- Holds the emergency stop button on a robot's back so that a palm can hit it but a wall can't.
- Measured along y, to the rear: the rear cover's outer face is at y = 421. The bumper reaches y = 443 and gives way by 18 mm against a wall.
- The cover is 3 mm thick and has a round hole of 83.6 mm, centred on x = 0, z = 688.
- Behind the cover, a frame sheet lies at y = 410 to 412. The well passes through its opening, which is centred on x = 0, at least 96 mm wide, and runs from z = 640 to 735.
- Button: standard 22 mm panel type, clamped by a round nut from behind. Its head is 40 mm across; its lower edge is 10 mm above its panel and its top 21 mm.
- Load: a blow or a leaning hand, taken as 170 N, straight in.
- It must be easy to see.
- One per robot, 10 a year.

With the bumper squeezed by 18 mm, a wall stands at y = 425. The button's top must stay inside that. Sinking its seat 19 mm below the cover puts the top at y = 423, 20 mm inside the free bumper and 2 mm short of the wall.

A palm still needs room. The well is a cone, 63 mm across at its floor and 77 at its mouth, so there is about 16 mm round the lower edge of the button's head and 18 at its top.

The floor is 3 mm thick with a 22.4 mm hole for the button. A flange 103 mm across and 2 mm thick lies on the cover's outside and is glued there. A blow pushes the flange onto the cover instead of peeling the glue.

It is printed in PA12, since ten a year justify no mould, and painted yellow.

The model, in build123d:

```python
"""Stop well. A palm reaches the button in it; a wall doesn't. Its flange bears on the rear cover's outside. Here z points to the rear, along the robot's y, and z = 0 is the cover's outer face."""

import math
from build123d import *

WALL = 3  # formed and printed shells
SKIN = 2  # the flange's thickness
STOP_HOLE = 22.4
WELL_D, WELL_DEPTH = 83, 19  # sinks the rear stop button until it lies 20 inside the bumper


def outline(corners, grow=0):
    """The flat face inside corners (u, v) or (u, v, radius), grown all round."""
    points, arcs = [Vector(c[0], c[1]) for c in corners], []
    for k, corner in enumerate(corners):
        here, back, on = points[k], points[k - 1] - points[k], points[(k + 1) % len(points)] - points[k]
        half = math.radians(back.get_angle(on)) / 2
        run = min(corner[2] / math.tan(half), back.length / 2, on.length / 2) if len(corner) > 2 else 0
        middle = (back.normalized() + on.normalized()).normalized() * run * (1 - math.sin(half)) / math.cos(half) if run else Vector()
        arcs.append((here + back.normalized() * run, here + middle, here + on.normalized() * run))
    edges = []
    for before, arc in zip(arcs[-1:] + arcs, arcs):
        edges += [Edge.make_line(before[2], arc[0])] if (before[2] - arc[0]).length > 1e-4 else []
        edges += [Edge.make_three_point_arc(*arc)] if (arc[0] - arc[2]).length > 1e-4 else []
    face = Face(Wire(edges).offset_2d(grow, kind=Kind.INTERSECTION) if grow else Wire(edges))
    return face if face.normal_at().Z > 0 else -face


def turned(profile):
    """A body of revolution about z from its (radius, z) corners."""
    with BuildPart() as body:
        with BuildSketch(Plane.XZ):
            add(outline(profile))
        revolve(axis=Axis.Z)
    return body.part


r, floor = WELL_D / 2, -WELL_DEPTH - WALL

result = turned([(STOP_HOLE / 2, floor), (r - 8, floor), (r, -WALL), (r, 0), (r + 10, 0), (r + 10, SKIN, 1), (r - WALL, SKIN, 2), (r - WALL, -WALL), (r - 10, -WELL_DEPTH, 3), (STOP_HOLE / 2, -WELL_DEPTH)])
```
